A toy quadcopter's propeller needs a spindle; four per craft, 400,000 a year. Measure up from the underside of the gear at its lower end.

The gear is acetal with a hub 3 mm long, bored 1.46 mm ±0.035. It must turn with the shaft and take 0.3 N of lift from it. Two bronze bushes, bored 1.5 mm, sit at 3.2 to 5.2 mm and 23.7 to 25.7 mm; the gear's hub runs against the lower one. From 25.7 mm up sits an acetal drive sleeve with a bore of 1.31 mm ±0.035, 4.3 mm deep, pressed on last. The shaft enters both bushes from below with its gear on.

It transmits 3.5 mN m at 4,900 rpm, and up to 8 mN m while speeding up. In a crash the propeller gets 6.5 N sideways, 12 mm above the upper bush. It may get wet grass on it.

The crash sizes this shaft, not the torque. 6.5 N at 12 mm is 78 N mm, and on the 1.40 mm top seat that is about 290 MPa before the knurl's grooves are counted, close to where soft 420 stainless starts to bend. So I harden it to 48 HRC, which also saves the running surface, and it still resists damp.

It is headed from wire, because a 2.6 mm head under the gear carries the lift without relying on the press fit. The journal is ground to 1.47 mm, for 0.03 mm of play in the bushes.

Both seats are knurled to bite the plastic by 0.09 mm: 1.55 mm under the gear, 1.40 mm at the top, which still slips through the bushes. The gear's knurl stops at 2.6 mm, inside the 3 mm hub, so its step never rubs the bush. The top ends 4 mm into the sleeve, leaving 0.3 mm to set its height.

CAD program (CadQuery, mm):

```python
"""Rotor shaft."""

import cadquery as cq

LEAD_IN = 0.3
GEAR_HUB_H = 3
DECK_Z = 14.5
COLUMN_TOP = 37
END_PLAY = 0.2
GEAR_Z = DECK_Z - END_PLAY - GEAR_HUB_H
SHAFT_D, SHAFT_SEAT_D, SHAFT_TOP_D, SHAFT_TOP_H, SHAFT_HEAD_D, SHAFT_HEAD_H = 1.47, 1.55, 1.4, 4, 2.6, 0.6
SHAFT_SEAT_H = GEAR_HUB_H - 0.4  # the gear's seat ends inside the hub, whose face alone bears the lift


def turned(*points):
    """The solid that the profile (radius, z) sweeps round z; its ends close on the axis."""
    outline = [(0, points[0][1]), *points, (0, points[-1][1])]
    return cq.Workplane("XZ").polyline(outline).close().revolve(360, (0, 0), (0, 1))


def shaft_profile(journal_d):
    """From the head that carries the gear: knurled gear seat, journal, knurled end for the propeller seat; the knurls are drawn at their crests"""
    neck = COLUMN_TOP - GEAR_Z
    top = neck + SHAFT_TOP_H
    return [(SHAFT_HEAD_D / 2 - 0.2, -SHAFT_HEAD_H), (SHAFT_HEAD_D / 2, 0.2 - SHAFT_HEAD_H), (SHAFT_HEAD_D / 2, 0), (SHAFT_SEAT_D / 2, 0),
            (SHAFT_SEAT_D / 2, SHAFT_SEAT_H), *([(journal_d / 2, SHAFT_SEAT_H)] if journal_d < SHAFT_SEAT_D else []), (journal_d / 2, neck - 0.2),
            (SHAFT_TOP_D / 2, neck), (SHAFT_TOP_D / 2, top - LEAD_IN), (SHAFT_TOP_D / 2 - 0.15, top)]


result = turned(*shaft_profile(SHAFT_D))
```
